- One of two parallel side plates, 21 mm apart, that carry a folding rotor arm on a spraying aircraft.
- Datum: x outward from the pivot, z from the arm's axis, mm.
- Body plates at z = ±22, ending at x = -14. M3 screws come through the upper one at x = -21, -43 and -65, and through the lower at -21 and -65.
- Pivot pin: 6 mm, at (0, -8).
- The arm's flat collar, 37 mm across, lies 8 mm from the pivot. It must stop against this part with the arm level, and again at 90° down.
- Latch bar, 16 x 6 mm in section, its long corners chamfered 0.4 mm in front and 1.2 mm behind, centred on z = 6: front edge at x = -11 shut, -23 open, and up to -8 as parts wear.
- Spring post: 5 mm journal at (-56, 6).
- Full thrust: 16 N m on each plate, about 1.2 kN at pin and collar.
- Wet with chemicals. 2,880 a year.

The collar has to meet a stop in two positions a quarter turn apart, so the nose is built round the pivot: its front face and its belly both lie 8 mm from the pin, joined by an 8 mm radius about the same centre. The collar swings round it from one face to the other.

I laser-cut the blank from 6 mm plate of 6061-T6, then mill the faces that matter: nose, latch slot and pin holes. At the pin, 1.2 kN on 6 x 6 mm is 33 MPa. Six millimetres also leaves 1.5 mm of metal either side of the M3 threads, which are tapped 7.5 mm deep into the edges.

The latch slot is 31.8 x 6.1 mm, from x = -39 to -7.2: the bar's 16 mm, 12 mm of travel, 3 mm for wear and 0.8 mm for its front corners. In a 31 mm slot with 1.6 mm corner radii, a bar pressed against the slot's edge stops at x = -9.2, 1.2 mm short of -8, and opens only to -22.6, 0.4 mm short of -23. So the radii are 1.2 mm, like the bar's rear chamfers, and are milled with a 2 mm cutter; the front chamfers are 0.4 mm, and the other 0.8 mm is added to the slot's front end. The plate fills the 44 mm between the body plates and drops in height beyond their edge. A window takes out weight. Two 3.2 mm holes beside the pivot stay empty. Anodising is masked at the fits.

CAD program (CadQuery, mm):

```python
"""Hinge cheek, drawn lying flat: x runs outward from the pivot, y is the height from the arm's axis (the brief's z), and z is the plate's thickness."""

import math
import cadquery as cq

M3_CLEAR = 3.2
M3_CORE = 2.5
BODY_H = 44  # between the plates
PIVOT_DROP, PIVOT_D, NOSE = 8, 6, 8
CHEEK_T = 6
CHEEK_BACK, CHEEK_STEP = -71, -15
CHEEK_TOP_SCREWS, CHEEK_BOTTOM_SCREWS = (-21, -43, -65), (-21, -65)
CHEEK_TAP, CHEEK_DRILL = 7.5, 9.5
CHEEK_WINDOW = [(-58, -16), (-27, -16), (-27, -8), (-17, -8), (-17, -2), (-58, -2)]
CHEEK_HOLE_R = 10  # two small holes a quarter turn apart about the pivot
LATCH_Z, LATCH_NOSE, LATCH_TRAVEL, LATCH_OVERTRAVEL = 6, -11, 12, 3
LATCH_W = 16
LATCH_X = LATCH_NOSE - LATCH_W / 2
LATCH_SLOT_H, LATCH_SLOT_R = 6.1, 1.2  # the radius clears the bar's rear chamfers
LATCH_NOSE_CHAMFER = 0.4
LATCH_RELIEF = LATCH_SLOT_R - LATCH_NOSE_CHAMFER  # more slot in front, so that the bar's front corners clear the radii
POST_X = -56
POST_END_D = 5


def corners_at(body, points):
    return body.edges("|Z").filter(lambda e: any(math.dist((e.Center().x, e.Center().y), p) < 0.01 for p in points))


def cheek_outline():
    half, belly = BODY_H / 2, -PIVOT_DROP - NOSE
    outline = (
        cq.Workplane("XY")
        .polyline([(CHEEK_BACK, -half), (CHEEK_STEP, -half), (CHEEK_STEP, belly), (NOSE, belly), (NOSE, 15), (-2, 15), (-5, 13), (CHEEK_STEP, 13),
                   (CHEEK_STEP, half), (CHEEK_BACK, half)])
        .close()
        .extrude(CHEEK_T)
    )
    outline = corners_at(outline, [(NOSE, belly)]).fillet(NOSE)
    outline = corners_at(outline, [(CHEEK_STEP, 13)]).fillet(6)
    outline = corners_at(outline, [(CHEEK_STEP, belly), (-5, 13)]).fillet(3.2)
    return corners_at(outline, [(NOSE, 15)]).fillet(2)


def cheek_window():
    return cq.Workplane("XY").polyline(CHEEK_WINDOW).close().extrude(CHEEK_T).edges("|Z").fillet(2.6)


def latch_slot():
    return (
        cq.Workplane("XY")
        .center(LATCH_X + (LATCH_OVERTRAVEL + LATCH_RELIEF - LATCH_TRAVEL) / 2, LATCH_Z)
        .rect(LATCH_W + LATCH_TRAVEL + LATCH_OVERTRAVEL + LATCH_RELIEF, LATCH_SLOT_H)
        .extrude(CHEEK_T)
        .edges("|Z")
        .fillet(LATCH_SLOT_R)
    )


CHEEK_HOLES = [(-CHEEK_HOLE_R, -PIVOT_DROP), (0, CHEEK_HOLE_R - PIVOT_DROP)]

part = (
    cheek_outline()
    .cut(cheek_window())
    .cut(latch_slot())
    .pushPoints([(0, -PIVOT_DROP)])
    .circle(PIVOT_D / 2)
    .extrude(CHEEK_T, combine="cut")
    .pushPoints([(POST_X, LATCH_Z)])
    .circle(POST_END_D / 2)
    .extrude(CHEEK_T, combine="cut")
    .pushPoints(CHEEK_HOLES)
    .circle(M3_CLEAR / 2)
    .extrude(CHEEK_T, combine="cut")
)

for s, row in ((1, CHEEK_TOP_SCREWS), (-1, CHEEK_BOTTOM_SCREWS)):
    edge = cq.Plane.named("XZ", origin=(0, s * BODY_H / 2, CHEEK_T / 2))
    points = [(x, 0) for x in row]
    part = part.cut(cq.Workplane(edge).pushPoints(points).circle(3 / 2).extrude(s * CHEEK_TAP))
    part = part.cut(cq.Workplane(edge).pushPoints(points).circle(M3_CORE / 2).extrude(s * CHEEK_DRILL))

result = part
```
